A mixer's round bearing housing hangs under a belt box, and a recess only 3 mm deep locates it there. A collar has to steady it.

Neighbours:
- The housing is 75.96 mm in diameter and comes in from below after the collar is in place.
- Four M6 screws on a 62 mm circle, put in from inside the box, pull the housing's top against the floor of the recess, which is 76 mm in diameter.
- The box's flat underside has four M6 threads on the corners of an 80 mm square around the housing's axis.
- A hole for a locking pin lies in the housing 58 mm below the box. Keep the collar within 40 mm of the box and 150 mm across.

Hose pull and foam can push with 50 N at the outlet, 480 mm below the box. The collar sees splashes of silicone and no heat. One per machine, 40 a year.

The push makes 50 N x 0.48 m = 24 N·m at the joint. The housing's four screws carry it: they sit on average 38 mm from the edge it would tip over, so they need 24 N·m / 0.038 m = 0.63 kN between them, and each M6 pulls with several kN once tight. The collar does not stiffen that joint, for it has 0.04 mm of play round the housing. It serves if the screws work loose, when a 3 mm recess alone guides the housing poorly. The collar adds 8 mm of guided length, so the housing is held over 11 mm, or 10 mm between the lead-ins. With the collar centred on the recess, the outlet can then swing 0.04 / 10 x 480 = 1.9 mm to either side before the housing bears. Set round the housing, the collar can sit up to 0.04 mm off centre; the swing is then up to 0.08 / 10 x 480 = 3.8 mm to one side and none to the other.

It is a 100 mm square plate of 6061-T6, 8 mm thick, milled from both sides and anodised. The bore is 76 mm, 0.04 mm larger than the housing, with a 0.5 mm lead-in on the lower face, where the housing enters.

Four 6.6 mm holes match the 80 mm square. They lie in the corners, where about 15 mm of metal remains between hole and bore; at the middle of each side the wall is 12 mm. At 8 mm thick the collar ends far above the locking hole.

Nothing on the collar centres it on the recess. Its holes let it shift 0.3 mm each way on the M6 screws, but the housing has only 0.02 mm all round, so a collar tightened first can keep the housing out of the recess. Leave the collar's four screws loose until the housing is fully in, then tighten them.

CAD program (CadQuery, mm):

```python
"""Housing collar. Steadies the bearing housing under the belt box.

Drawn upside down: z = 0 lies against the box, and the housing enters at z = 8.
"""

import cadquery as cq

CLEAR = {3: 3.4, 4: 4.5, 5: 5.5, 6: 6.6, 8: 9, 10: 11, 12: 13.5}
LEAD_IN = 0.5
HOUSING_D = 76
COLLAR_T = 8
BLOCK = 100
BLOCK_SCREWS = 80

collar = (
    cq.Workplane("XY")
    .box(BLOCK, BLOCK, COLLAR_T, centered=(True, True, False))
    .edges("|Z")
    .fillet(4)
)

# A bore for a pilot or bearing, with its lead-in.
collar = (
    collar.faces(">Z")
    .workplane()
    .cskHole(HOUSING_D, HOUSING_D + 2 * LEAD_IN, 90)
)

collar = (
    collar.faces(">Z")
    .workplane()
    .rarray(BLOCK_SCREWS, BLOCK_SCREWS, 2, 2)
    .hole(CLEAR[6])
)

result = collar
```
